The saddle sits on the back of a finger's middle phalanx and passes the exoskeleton's push to a removable cuff.

Origin at the rear pivot; x points away from the finger, y toward the wrist.
- Two links, each 2.5 mm thick at its end, turn on 2 mm pins at (0, 0) and (8.4, -5.4). The pins measure 1.94 mm, but 2.02 mm under the head, where a knurl holds them in the saddle.
- The cuff bears on a flat sole at x = -8.5. Its printed tang, 9.8 mm long, 2.4 mm thick and 6.2 mm high, enters there, centred on y = -7.5.
- A cross key locks the tang at x = -5.5. It is 2.44 mm thick, and its two springy legs measure 6.48 mm over their outsides, along y. It must slide in from one side and be gripped at the other.

Load: up to 40 N at the cuff. 400 a year, wiped with disinfectant.

Links, tang and key all meet in one small block, so I mill it from 7075, 8 mm wide, and hard anodise it.

A 2.8 mm slot down the middle takes both links and leaves cheeks of 2.6 mm. Even at 50 N a pin bears on them with only 50 / (2 x 2 x 2.6) = 5 MPa. The outline shrinks to small lobes round the pivots, 2.4 and 2.6 mm in radius, so that the links can swing past.

The cheeks need joining somewhere, and the tang needs walls, so one web does both: it reaches 2 mm beyond the tang at either end. The tang's pocket is 0.5 mm oversize, because printed nylon varies, and leaves end walls of 1.75 mm.

The key's slot is 6.7 mm long in the upper cheek, where the key slides freely, and 6.4 mm in the lower, which squeezes the legs by 0.08 mm and holds them. Those are its sizes once coated. The hard coat, 0.03 mm thick and half of it growth, narrows the slot by 0.03 mm; milled to 6.4 mm, the lower cheek would squeeze the legs by 0.11 mm. So I mill the slot 0.03 mm longer and wider: 6.73 and 6.43 mm long, and 2.53 mm wide. The front end steps down to 5.6 mm in width.

The part in CadQuery (millimetres):

```python
"""Middle saddle."""

import math
import cadquery as cq

PRINT_PLAY = 0.5
SLOT_W = 2.8
PIN_D = 2
OUTER_DROP_GAP = 10
OUTER_ANGLE = -43
MIDDLE_REST = 10
KNUCKLE_T, SADDLE_T, SADDLE_SOLE, SADDLE_WEB, LOBE_R = 12, 8, -8.5, -2.8, 2.4
KEY_X = -5.5
KEY_L = 6.4
KEY_W = 2.5
COAT_GROWTH = 0.03  # the hard coat narrows the key's slot by so much, half at each wall
MIDDLE_KEY_Y = -7.5
MIDDLE_REAR = 2.2
MIDDLE_FRONT = -18
NOSE_L = 4.5
NOSE_STEP = 1.2
TANG_L = 9.8
TANG_W = 2.4


def polar(r, angle):
    return cq.Vector(r * math.cos(math.radians(angle)), r * math.sin(math.radians(angle)))


MIDDLE_PIVOT = polar(OUTER_DROP_GAP, OUTER_ANGLE + MIDDLE_REST)


def belt(lobes):
    """The outline that runs anticlockwise round (x, y, radius) lobes; a negative radius is a hollow."""
    runs = []
    for a, b in zip(lobes, lobes[1:] + lobes[:1]):
        span = cq.Vector(b[:2]) - cq.Vector(a[:2])
        normal = math.degrees(math.atan2(span.y, span.x) - math.acos((a[2] - b[2]) / span.Length))
        runs.append((cq.Vector(a[:2]) + polar(a[2], normal), cq.Vector(b[:2]) + polar(b[2], normal)))
    outline = cq.Workplane("XY").moveTo(runs[0][0].x, runs[0][0].y)
    for (_, end), (following, _) in zip(runs, runs[1:] + runs[:1]):
        outline = outline.lineTo(end.x, end.y).tangentArcPoint(following, relative=False)
    return outline.close()


pivot, front, rear = MIDDLE_PIVOT, MIDDLE_FRONT, MIDDLE_REAR

body = (
    belt([(SADDLE_SOLE + 0.8, rear - 0.8, 0.8), (SADDLE_SOLE + 0.8, front + 2.3, 0.8), (-5.5, front + 1, 1),
          (1, front + 1, 1), (3.6, front + 4.4, 1), (4.6, front + 8, -1.6),
          (pivot.x, pivot.y, LOBE_R + 0.2), (pivot.x / 2 + 0.9, pivot.y / 2 + 1.5, -1.6), (0, 0, LOBE_R)])
    .pushPoints([(0, 0), (pivot.x, pivot.y)])
    .circle(PIN_D / 2)
    .extrude(SADDLE_T / 2, both=True)
)

# What joins the two cheeks: the web round the cuff's tang
web = (
    cq.Workplane("XY")
    .center((SADDLE_WEB - 40) / 2, MIDDLE_KEY_Y)
    .rect(SADDLE_WEB + 40, TANG_L + 4)
    .extrude(SLOT_W, both=True)
    .edges("|Z and >X")
    .fillet(1)
)

# the slot in which the links swing
link_slot = cq.Workplane("XY").rect(60, 60).extrude(SLOT_W / 2, both=True).cut(web)

tang_slot = (
    cq.Workplane("YZ", origin=(SADDLE_SOLE, MIDDLE_KEY_Y, 0))
    .slot2D(TANG_L + PRINT_PLAY, TANG_W + PRINT_PLAY)
    .extrude(SADDLE_WEB - SADDLE_SOLE + 0.2)
)

nose_steps = (
    cq.Workplane("XY")
    .pushPoints([(0, front + NOSE_L - 10, side * (SADDLE_T - NOSE_STEP)) for side in (-1, 1)])
    .box(30, 20, SADDLE_T)
)

body = body.cut(link_slot).cut(tang_slot).cut(nose_steps)

# Free in the upper cheek; the lower one squeezes the key's legs.
for length, reach in ((KEY_L + 0.3, KNUCKLE_T), (KEY_L, -KNUCKLE_T)):
    key_slot = (
        cq.Workplane("XY")
        .center(KEY_X, MIDDLE_KEY_Y)
        .slot2D(length + COAT_GROWTH, KEY_W + COAT_GROWTH, 90)
        .extrude(reach)
    )
    body = body.cut(key_slot)

result = body
```
